This part joins a removable bracket to the front of a steel column in a lifting stand. Measure forward from the column's front face, and down from the bracket's underside.

The column is a weldable 60.3 mm square tube with a 3 mm wall; its top is 3.6 mm above the bracket's underside. The bracket is 6.35 mm thick and 28 mm deep, centred 24.8 mm forward. It has two 5.5 mm holes on the centre line, 17.8 and 31.8 mm forward.

Two sliding sleeves, 31.75 mm in diameter, come up on either side until they touch the bracket. Their axes are 24.8 mm forward and 33 mm left and right of centre.

Worst load from the bracket: 374 N down, acting 24 mm forward, with 110 N pulling forward. The bracket must come off for assembly. We build 400 stands a year.

The sleeves leave 66 − 31.75 = 34.2 mm between them. A 28 mm length of rolled angle fits there with 3.1 mm to spare on each side, and it already has the two faces needed: one to weld to the column, one to carry the bracket.

I take 38.1 × 38.1 × 6.35 mm section in S235, sawn to length. The forward leg reaches 6.3 mm past the outer screw's centre. Two M5 threads through it, 6.35 mm deep, hold the bracket with no nuts to reach below.

At the root of that leg the moment is 374 × (24 − 6.35) = 6.6 N m. On 28 × 6.35² / 6 = 188 mm³ that is 35 MPa. The other leg gives the weld 38 mm of height against the forward pull. Powder coat follows welding.

The model, in FreeCAD:

```python
"""Upper angle, drawn upside down: y runs forward from the column's front face, z down from the bracket's underside."""

import FreeCAD as App
import Part
from FreeCAD import Vector

TUBE = 60.325
COLUMN_Y = 151
COLUMN_FRONT = COLUMN_Y - TUBE / 2
ANGLE, ANGLE_T, ANGLE_W = 38.1, 6.35, 28  # leg, thickness and length; a like angle with no threads sits lower on the column, and a jig spaces the two for welding
BRACKET_SCREW_Y = 7
ROD_Y = 96
BRACKET_SCREWS = [(0, -BRACKET_SCREW_Y), (0, BRACKET_SCREW_Y)]
ANGLE_SCREWS = [(x, COLUMN_FRONT - ROD_Y + y) for x, y in BRACKET_SCREWS]


def make_lower_angle():
    corner = Vector(-ANGLE_W / 2, 0, 0)
    flat_leg = Part.makeBox(ANGLE_W, ANGLE, ANGLE_T, corner)
    upright_leg = Part.makeBox(ANGLE_W, ANGLE_T, ANGLE, corner)
    return flat_leg.fuse(upright_leg).removeSplitter()


angle = make_lower_angle()
for x, y in ANGLE_SCREWS:
    angle = angle.cut(Part.makeCylinder(2.5, ANGLE_T + 2, Vector(x, y, -1)))

result = angle
Part.show(result)
```
